Please design the lid for the hollow arms of a camera fork; both arms take the same lid, so 300 a year.

Take the tilt axis as datum, on the arm's flat outer face. That face is 52.5 from the axis about which the fork pans.
- The arm has a round tip of 31 radius about the datum. It widens to 71 at 78 below, and ends 129 below.
- Its pocket is 42 wide, with a round top about the datum, and ends 105 below. A groove for a 1.5 mm O-ring follows it, reaching 3.3 outside its edge.
- M3 threads: ±27.7 across at the datum's height, ±31 at 61 below, ±32 at 124 below.
- Gears, a nut and its stud stand out of the face by up to 7.6.

Nothing may reach beyond 71 from the pan axis: the arm's lower end passes two lamps that stand 71.3 from it. The inside is filled with gas at 1 bar; outside there is sewage, and the arm gets knocked.

The lid must clear the drive, press evenly on an O-ring and stay inside the swept circle.

It is 10 thick, with a pocket 8 deep that repeats the arm's own. That clears the stud by 0.4 and leaves a 2 mm skin. With 1 bar behind a 42 mm span, the skin sees about 0.5 × 0.1 × 42² / 2² = 22 MPa. Outside the pocket the face stays flat over the groove.

A 7.5 mm chamfer runs round the outer edge, except at the lower end. A square edge would sweep √(62.5² + 35.5²) = 72 from the pan axis and strike the lamps; the chamfer brings this to about 68 and lets the arm glance off obstacles.

The six screws seat 3.5 above the seam, in counterbores. The chamfer opens these toward the edge, where a cap head, 3 high, would stand about 2 proud and catch on obstacles. The screws are therefore M3 × 8 with button heads, which are round and stand only about 0.7 proud. A second room below the main one, 14 mm long and just as deep, takes out weight.

It is milled from 6061-T6 plate, outside first and then inside, and anodised. Moulding or casting would need a tool for only 300 a year.

CAD program (OpenSCAD, mm):

```openscad
// Arm cover. x runs across the arm and y up it, with the tilt axis at (0, 185); z runs outward from the seam.

$fn = 96;

CLEARANCE_M3 = 3.4;
FORK_R = 54;
FORK_Z0 = 56;
FORK_Z1 = 107;
ARM_ROOT = 35.5;
ARM_TIP_R = 31;
TILT_Z = 185;
COVER_T = 10;
COVER_BEVEL = 7.5;
ARM_ROOM = 21;
ARM_ROOM_Z = 80;
COVER_ROOM = 8;
COVER_SCREWS = [for (s = [-1, 1], p = [[32, 61], [31, 124], [27.7, 185]]) [s * p[0], p[1]]];
eps = 0.01;

module rounded(width, length, radius) {
    offset(r = radius)
        square([width - 2 * radius, length - 2 * radius], center = true);
}

// Straight as far as 78 below the tilt axis, then tapered to the round tip.
module arm_outline(low) {
    hull() {
        translate([-ARM_ROOT, low])
            square([2 * ARM_ROOT, FORK_Z1 - low]);
        translate([0, TILT_Z])
            circle(ARM_TIP_R);
    }
}

module arm_room() {
    radius = 3.5;
    hull() {
        for (s = [-1, 1])
            translate([s * (ARM_ROOM - radius), ARM_ROOM_Z + radius])
                circle(radius);
        translate([0, TILT_Z])
            circle(ARM_ROOM);
    }
}

module bevelled_arm() {
    low = FORK_Z0 - 2 * COVER_BEVEL;
    hull() {
        linear_extrude(COVER_T - COVER_BEVEL)
            arm_outline(low);
        translate([0, 0, COVER_T - eps])
            linear_extrude(eps)
                offset(delta = -COVER_BEVEL)
                    arm_outline(low);
    }
}

COVER_SEAT = 3.5;  // under its screws' heads: M3x8 button heads, as cap heads would catch on obstacles

difference() {
    bevelled_arm();

    translate([-FORK_R, 0, -eps])
        cube([2 * FORK_R, FORK_Z0, COVER_T + 2 * eps]);

    translate([0, 0, -eps])
        linear_extrude(COVER_ROOM + eps) {
            arm_room();
            translate([0, FORK_Z0 + 11])
                rounded(2 * ARM_ROOM, 14, 3.5);
        }

    for (p = COVER_SCREWS)
        translate(p) {
            translate([0, 0, -eps])
                cylinder(d = CLEARANCE_M3, h = COVER_SEAT + 2 * eps);
            translate([0, 0, COVER_SEAT])
                cylinder(d = 6.5, h = COVER_T);
        }
}
```
